Between a wearer's back and the cloth back pad of a lifting frame's vest there must be something soft. Heights count from the frame's hip tubes. The pad reaches from 100 to 482 mm and is up to 256 wide. Four screws hold it, 100 mm each side of the middle at height 286 and 32 mm each side at 462; their 12 mm washers and heads stand 3.2 mm proud. Through holes in the pad also come the nuts and screw ends that hold the controller and the battery cradle, 4.5 mm proud, 48 and 96 mm each side of the middle at 306 and again at 414, and two screw heads, 0.7 mm proud, 21.5 mm each side at 310. A waist strap covers the pad up to 152, and a chest strap 1.5 mm thick crosses it from 213 to 263. Shoulder straps begin at 380, with their inner edges 44 mm from the middle, and spread as they rise. Expect 200 N of push from the back. Needed: 60 a year.

The screw heads set the thickness. In 8 mm foam they lie 4.8 mm below the surface, each in a 14 mm hole that also clears the washer.

The four nuts at 306 have 14 mm holes too, 48 and 96 mm each side of the middle, in which their screw ends lie 3.5 mm below the surface. Without these holes the ends push 4.5 mm into the foam and leave only 3.5 mm of it, squeezed, before the wearer's back. The foam gives over the two heads at 310.

The nuts at 414 lie outside the outline, and too little covers them. The inner two stand bare in the gap between the foam and the shoulder straps, and the outer two push 4.5 mm into the straps' 5 mm of quilted cloth, which leaves 0.5 mm. Each side needs one more piece of the 8 mm foam, 65 mm wide and from 390 to 435, glued on the strap against the cushion's edge, so that it lies over both nuts. There the padding stands 5 mm higher than the cushion. The drawing still lacks both of these pieces.

The outline follows what is sewn to the pad. It starts at 156, just above the waist strap. It is 240 mm wide from 272 to 376, across the shoulder blades, and so surrounds the lower screws. Above that it narrows to 76 mm, passes between the shoulder straps and widens to 108 as they part. Below 272 it is 132 to 140 mm wide and lies over the chest strap, which presses 1.5 mm into the foam.

That makes about 0.05 m², so 200 N presses the back with 4 kPa. The piece is cut flat from sheet with 10 mm corners and glued to the pad, so nothing hard is added on the wearer's side.

The part in OpenSCAD (millimetres):

```openscad
// Back cushion.

$fn = 96;

eps = 0.01;

FOAM = 8;
HEAD_WELL = 14;  // in the padding, so that a screw's head lies 4.8 under its face
VEST_SCREWS = [[-100, 286], [100, 286], [-32, 462], [32, 462]];
PACK_NUTS = [for (x = [-96, -48, 48, 96]) [x, 306]];  // of controller and battery cradle; their screw ends lie 3.5 under the padding's face

// A strip's corners on the +x side, and on round the other side.
function both_sides(half) =
    concat(half, [for (i = [len(half) - 1 : -1 : 0]) [-half[i][0], half[i][1]]]);

// Rounds the outer and the inner corners.
module fillet(r) {
    offset(r = r) offset(delta = -r)
        offset(r = -r) offset(delta = r)
            children();
}

module back_layer(thick, half, corner, spots, d) {
    difference() {
        linear_extrude(height = thick)
            fillet(corner)
                polygon(both_sides(half));
        for (spot = spots)
            translate([spot[0], spot[1], -eps])
                cylinder(d = d, h = thick + 2 * eps);
    }
}

back_layer(
    FOAM,
    [[66, 156], [70, 272], [120, 272], [120, 376], [38, 376], [54, 482]],
    10,
    concat(VEST_SCREWS, PACK_NUTS),
    HEAD_WELL
);
```
